An 80 mm square ram, its long edges rounded to a 2 mm radius, slides on air inside a guide whose wall is 16 mm away. We need the bearing pad. At the busiest place two sit side by side on one ram face, 20.5 mm either side of its middle.

Heights are from the ram's surface. A fixed screw pushes the pad with an 8 mm ball, centred at 13 mm, and the pad must tilt freely on it. On half the pads, a 16 mm disc spring presses on the back instead, at 14 mm. A loose M3 shoulder screw, 16 mm off centre, stops the pad turning.

Air at 0.5 MPa comes through an M3 nipple from the edge opposite that screw, then through a bought jet, 2 mm across and 2 long with a 0.3 bore. The film is 5 to 10 µm and the load up to 330 N. It must not hum. 2,000 a year.

Two pads at 41 mm pitch allow 39 mm across, with 2 mm between them. The chamfer leaves a face of 38 mm, or 1,134 mm². Where two sit side by side, each face reaches 1.5 mm past the ram's 76 mm flat, over the rounded edge, and loses 15 mm² there. At 330 N that asks 330 / (1,119 × 0.5) = 59% of the supply pressure as a mean.

A round pad is turned; 7075-T6 with a hard anodised face stands a touch-down without air. It is 14 thick, which puts its back at the spring.

The jet sits 0.2 below the face and feeds a cross and a ring of V grooves, 0.1 deep, the ring at 13 mm radius. They spread the pressure but hold about 1.5 mm³, and the recess in front of the jet 0.6 mm³. Together that is 19% of the 11 mm³ in a 10 µm film, but 37% of the 5.7 mm³ in a 5 µm film. Large pockets would make the pad hammer, and these figures don't rule out a hum at 5 µm. Before the batch is cut, a first pad must be run at 0.5 MPa and loaded until its film is down to 5 µm. If it hums, the grooves must be shallower and the jet must sit nearer the face.

A 90° cone in the back centres the ball. Its mouth is 13.3 across, so the 16 mm spring still has a rim to sit on. The air drilling runs 4.5 above the face, under the cone, and the M3 thread lies opposite the port.

CAD program (build123d, mm):

```python
"""Z pad."""

import math
from collections import namedtuple
from functools import cache
from build123d import *

UP = (0, 0, 1)
DOWN = (0, 0, -1)
RIGHT = (1, 0, 0)
BACK = (0, 1, 0)
CUT = Mode.SUBTRACT
PAD_T = 14
PAD_CHAMFER = 0.5
LIFT, LONG_PAD_L = 10, 106  # a long pad is so much thicker, and its frame so much further off
PadSize = namedtuple("PadSize", "length width land groove lift", defaults=[0])  # land: the face outside the loop
PAD_SIZES = {  # what it carries at 0.5 MPa on a film of 5 microns; the most that the drives' peak thrust asks of it
    "Y pad": PadSize(LONG_PAD_L, 100, 12, 0.12, LIFT),  # 3400 N; 2700 N
    "Flank pad": PadSize(LONG_PAD_L, 62, 10, 0.12, LIFT),  # 2200 N; 2100 N
    "Leg pad": PadSize(LONG_PAD_L, 50, 10, 0.1, LIFT),  # 1600 N; 760 N
    "X pad": PadSize(56, 56, 7, 0.1),  # 790 N; 700 N
    "Large X pad": PadSize(70, 70, 8, 0.1),  # 1250 N; 1030 N
    "Z pad": PadSize(39, 39, 6.5, 0.1),  # 380 N; 330 N
}
JET = (2, 2, 0.3)
JET_SINK = 0.2
FEED_D = 1.5
BALL_R = 4
BALL_Z = 13
CONE_PILOT = 3
KEEPER_X = -16
KEEPER_STUD = 5
PITCH = {2: 0.4, 3: 0.5, 4: 0.7, 5: 0.8, 6: 1, 8: 1.25, 10: 1.5, 12: 1.75, 16: 2, 24: 3}
DRILL_POINT = 31  # the slope of the floor that a 118 degree drill leaves
Bore = namedtuple("Bore", "at out d depth kind pitch through")  # from the point at, against the direction out


def drilled(d, points, out, depth, through=True, kind="drill"):
    return [Bore(Vector(p), Vector(out).normalized(), d, depth, kind, 0, through) for p in points]


def reamed(d, points, out, depth, through=False):
    return drilled(d, points, out, depth, through, "ream")


def tapped(size, points, out, depth, through=False, pitch=None):
    return [Bore(Vector(p), Vector(out).normalized(), size, depth, "tap", pitch or PITCH[size], through) for p in points]


def drill_size(hole):
    return {"tap": math.ceil(round((hole.d - hole.pitch) * 10, 3)) / 10, "ream": round(hole.d - 0.2, 1)}.get(hole.kind, hole.d)


def core_depth(hole):
    """How far the drill goes on under a blind thread or a reamed seat."""
    return 0 if hole.through else {"tap": 3 * hole.pitch, "ream": 1}.get(hole.kind, 0)


def cut_holes(*groups):
    """Cuts lists of holes in the piece in hand."""
    tools = []
    for h in (h for group in groups for h in group):
        lead = 0 if h.kind == "spot" else 0.6
        tools.append(Solid.make_cylinder(h.d / 2, h.depth + lead * (1 + h.through), Plane(h.at + h.out * lead, z_dir=-h.out)))
        if h.kind == "pointed":
            tools.append(Solid.make_cone(h.d / 2, 0, h.d / 2 * slope(DRILL_POINT), Plane(h.at - h.out * h.depth, z_dir=-h.out)))
        if core_depth(h):
            tools.append(Solid.make_cylinder(drill_size(h) / 2, core_depth(h), Plane(h.at - h.out * h.depth, z_dir=-h.out)))
    add(tools, mode=CUT)


def shifted(corners, by, closed=True):
    """Corners (x, y, radius) moved to the left of their direction; the radii follow."""
    points, out = [Vector(*c[:2]) for c in corners], []
    for k, (p, c) in enumerate(zip(points, corners)):
        a = (p - points[k - 1]).normalized() if closed or k else (points[1] - p).normalized()
        b = (points[(k + 1) % len(points)] - p).normalized() if closed or k < len(points) - 1 else a
        q = p + Vector(-a.Y - b.Y, a.X + b.X) * (by / (1 + a.dot(b)))
        out.append((q.X, q.Y, c[2] - by * math.copysign(1, a.cross(b).Z)) if len(c) > 2 else (q.X, q.Y))
    return out


def outline(corners, inset=0):
    """A polygon of corners (x, y) or (x, y, radius), drawn in by inset."""
    if inset:
        area = sum(a[0] * b[1] - a[1] * b[0] for a, b in zip(corners, [*corners[1:], corners[0]]))
        corners = shifted(corners, inset * math.copysign(1, area))
    points, turns = [Vector(*c[:2]) for c in corners], []
    for k, (p, c) in enumerate(zip(points, corners)):
        a, b = (points[k - 1] - p).normalized(), (points[(k + 1) % len(points)] - p).normalized()
        half, r = math.acos(a.dot(b)) / 2, c[2] if len(c) > 2 else 0
        reach = r / math.tan(half)
        turns.append((p + a * reach, p + (a + b).normalized() * (r / math.sin(half) - r), p + b * reach) if r > 0 else (p,))
    edges = []
    for turn, following in zip(turns, [*turns[1:], turns[0]]):
        edges += [Edge.make_three_point_arc(*turn)] if len(turn) == 3 else []
        edges += [Edge.make_line(turn[-1], following[0])] if (turn[-1] - following[0]).length > 1e-6 else []
    return Face(Wire(edges))


def across(axis, at):
    """The sketch plane square to an axis: (y, z) across x, (x, z) across y, (x, y) across z."""
    return {"x": Plane.YZ.offset(at), "y": Plane.XZ.offset(-at), "z": Plane.XY.offset(at)}[axis]


def prism(axis, corners, start, end, mode=Mode.ADD, inset=0):
    extrude(across(axis, start) * outline(corners, inset), end - start, dir={"x": RIGHT, "y": BACK, "z": UP}[axis], mode=mode)


def disc(d, z0, z1, at=(0, 0), mode=Mode.ADD):
    add(Solid.make_cylinder(d / 2, z1 - z0, Plane((*at, z0))), mode=mode)


def turned(profile, mode=Mode.ADD):
    """Revolves corners (radius, z) about z."""
    revolve(Plane.XZ * outline(profile), Axis.Z, mode=mode)


def slope(degrees):
    return math.tan(math.radians(degrees))


def pad_port(size):
    """The thread of a pad's air port, and its height over the face."""
    return (5, 8) if size.lift else (3, 4.5)


def pad_holes(size):
    """The jet's seat and feed, the cross drilling and its port, and the keeper's thread."""
    (thread, z), middle = pad_port(size), [(0, 0, 0)]
    port = tapped(thread, [(size.length / 2, 0, z)], RIGHT, 6)
    holes = drilled(drill_size(port[0]), [port[0].at], RIGHT, size.length / 2, False, "pointed") + port
    holes += reamed(JET[0], middle, DOWN, JET_SINK + JET[1]) + drilled(FEED_D, middle, DOWN, z, False)
    return holes + tapped(3, [(KEEPER_X, 0, PAD_T + size.lift)], UP, KEEPER_STUD + 1)


CONE_Z = BALL_Z - BALL_R * math.sqrt(2)
GROOVE_TIP = 0.02  # the flat that the cutter leaves


def groove_reach(size):
    """How far the loop lies from the jet, along x and y."""
    return size.length / 2 - size.land, size.width / 2 - size.land


def vee(at, depth):
    return [(at - depth, 0), (at + depth, 0), (at + GROOVE_TIP / 2, depth), (at - GROOVE_TIP / 2, depth)]


def pad_features(size):
    """The cross of grooves, the ball's cone and the holes of the pad in hand."""
    cone, back = CONE_Z + size.lift, PAD_T + size.lift
    for axis, reach in zip("xy", groove_reach(size)):
        prism(axis, vee(0, size.groove), -reach, reach, CUT)
    turned([(0, cone), (back + 1 - cone, back + 1), (0, back + 1)], CUT)
    disc(CONE_PILOT, cone + 0.25, back, mode=CUT)
    cut_holes(pad_holes(size))


def round_pad(size):
    with BuildPart() as part:
        disc(size.length, 0, PAD_T)
        chamfer(part.edges().filter_by(GeomType.CIRCLE), PAD_CHAMFER)
        turned(vee(groove_reach(size)[0], size.groove), CUT)
        pad_features(size)
    return part.part


@cache
def make_z_pad():
    return round_pad(PAD_SIZES["Z pad"])


result = make_z_pad()
```
